The shaft of a stepper motor carries the magnetic rotor and drives a belt pulley. Measure from the mounting face, z into the motor.

- Pulley: 5 mm bore, needs 24 mm outside, with a flat 4.5 mm across and 15 mm long.
- Bearings: 5 mm bore, 5 mm wide, inner ring 8.5 mm across, at z = 2 to 7 and 43 to 48. They must locate the rotor.
- Rotor: two groups at z = 11 to 24.5 and 25.5 to 39, pushed on from the two ends. Each has two steel cores, bore 7.04 mm with a flat 2.9 mm (±0.035) from the axis, and between them a ring magnet of 7.4 mm bore, magnetised along the axis. The cores' angle matters to tenths of a degree.
- Encoder magnet holder: 5.05 mm bore, glued on the last 3.5 mm before z = 55.
- 30 N across at z = -10; 0.4 N m.
- 20,000 a year.

A magnetic shaft would short the ring magnets, so I use 303 stainless, which also turns freely. At the front bearing's centre, 30 N gives 30 x 14.5 = 435 N mm, or 35 MPa in 5 mm: no reason to go thicker.

An 8 mm collar, 1 mm wide, stops both rotor groups in the middle, and the bar is 8 mm for it. The 7.1 mm knurls bite into the cores. The 7 mm shoulders outside them guide the cores on and stop the bearings, whose journals are ground to 5.008 mm for a tight fit.

A long flat sets the cores' angle. Over its 4 mm width, 0.01 mm of play would let a core turn 0.29°, so it lies 2.94 mm from the axis, a nominal 0.04 mm press. Ramps of 0.15 mm over 2 mm at each end turn a core true before the knurl grips. Both flats face the same way.

The model, in build123d:

```python
"""Shaft. z = 0 at the flange; both flats look along +y."""

import math
from build123d import *

LEAD_IN = 0.3
SHEET = 0.5
STATOR_SHEETS = 64  # on average: a sheet more or less brings each stack within 0.25 of its height
STACK = STATOR_SHEETS * SHEET
SHAFT_D, SHAFT_OUT, SHAFT_END = 5, 24, 55
FLAT_ACROSS = 4.5
FLAT_LENGTH = 15
JOURNAL_D, CENTRE_DEPTH = 5.008, 1.3  # m5 under the bearings, a centre in the rear end
SHOULDER_D, SHOULDER_LENGTH, KNURL_D = 7, 4, 7.1  # the shoulders stop the bearings and lead the cores onto the knurl
COLLAR_D, COLLAR_WIDTH, KEY_FLAT_AT = 8, 1, 2.9  # the collar stops the cores and the flat clocks them
KEY_PRESS, KEY_RAMP, KEY_LEAD_IN = 0.04, 2, 0.15  # the shaft's flat is tight in the cores; its ramps turn them true before the knurl bites
SHAFT_KEY_AT = KEY_FLAT_AT + KEY_PRESS
CORE_SHEETS = 12
MAGNET_THICK = 1.5
CORE_LENGTH = CORE_SHEETS * SHEET
SET_LENGTH = 2 * CORE_LENGTH + MAGNET_THICK  # two cores and their magnet, on each side of the collar
ROTOR_LENGTH = 2 * SET_LENGTH + COLLAR_WIDTH
FRONT_CAP = 9
ROTOR_START = FRONT_CAP + (STACK - ROTOR_LENGTH) / 2
ROTOR_END = ROTOR_START + ROTOR_LENGTH
FRONT_SHOULDER, REAR_BEARING = ROTOR_START - SHOULDER_LENGTH, ROTOR_END + SHOULDER_LENGTH


def rise(length, angle):
    return length * math.tan(math.radians(angle))


def revolved(section):
    """A solid about z from its half section (radius, z)."""
    with BuildPart() as solid:
        with BuildSketch(Plane.XZ):
            Polygon(*section, align=None)
        revolve(axis=Axis.Z)
    return solid.part


r, journal, shoulder, knurl, collar = (d / 2 for d in (SHAFT_D, JOURNAL_D, SHOULDER_D, KNURL_D, COLLAR_D))
collar_start, collar_end = ROTOR_START + SET_LENGTH, ROTOR_END - SET_LENGTH
with BuildPart() as shaft:
    add(revolved([(0, -SHAFT_OUT), (r - LEAD_IN, -SHAFT_OUT), (r, LEAD_IN - SHAFT_OUT), (r, 0), (journal, 0), (journal, FRONT_SHOULDER),
                  (shoulder - LEAD_IN, FRONT_SHOULDER), (shoulder, FRONT_SHOULDER + LEAD_IN), (shoulder, ROTOR_START - LEAD_IN), (knurl, ROTOR_START),
                  (knurl, collar_start), (collar, collar_start), (collar, collar_end), (knurl, collar_end),
                  (knurl, ROTOR_END), (shoulder, ROTOR_END + LEAD_IN), (shoulder, REAR_BEARING - LEAD_IN), (shoulder - LEAD_IN, REAR_BEARING),
                  (journal, REAR_BEARING), (journal, SHAFT_END - LEAD_IN), (r - LEAD_IN, SHAFT_END),
                  (rise(CENTRE_DEPTH, 30), SHAFT_END), (0, SHAFT_END - CENTRE_DEPTH)]))
    with Locations((0, FLAT_ACROSS - r, -SHAFT_OUT)):
        Box(COLLAR_D, COLLAR_D, FLAT_LENGTH, align=(Align.CENTER, Align.MIN, Align.MIN), mode=Mode.SUBTRACT)
    with BuildSketch(Plane.YZ):  # the flat that clocks the cores, with a ramp at each end
        Polygon((SHAFT_KEY_AT, FRONT_SHOULDER + KEY_RAMP), (SHAFT_KEY_AT - KEY_LEAD_IN, FRONT_SHOULDER), (COLLAR_D, FRONT_SHOULDER),
                (COLLAR_D, REAR_BEARING), (SHAFT_KEY_AT - KEY_LEAD_IN, REAR_BEARING), (SHAFT_KEY_AT, REAR_BEARING - KEY_RAMP), align=None)
    extrude(amount=collar, both=True, mode=Mode.SUBTRACT)

result = shaft.part
```
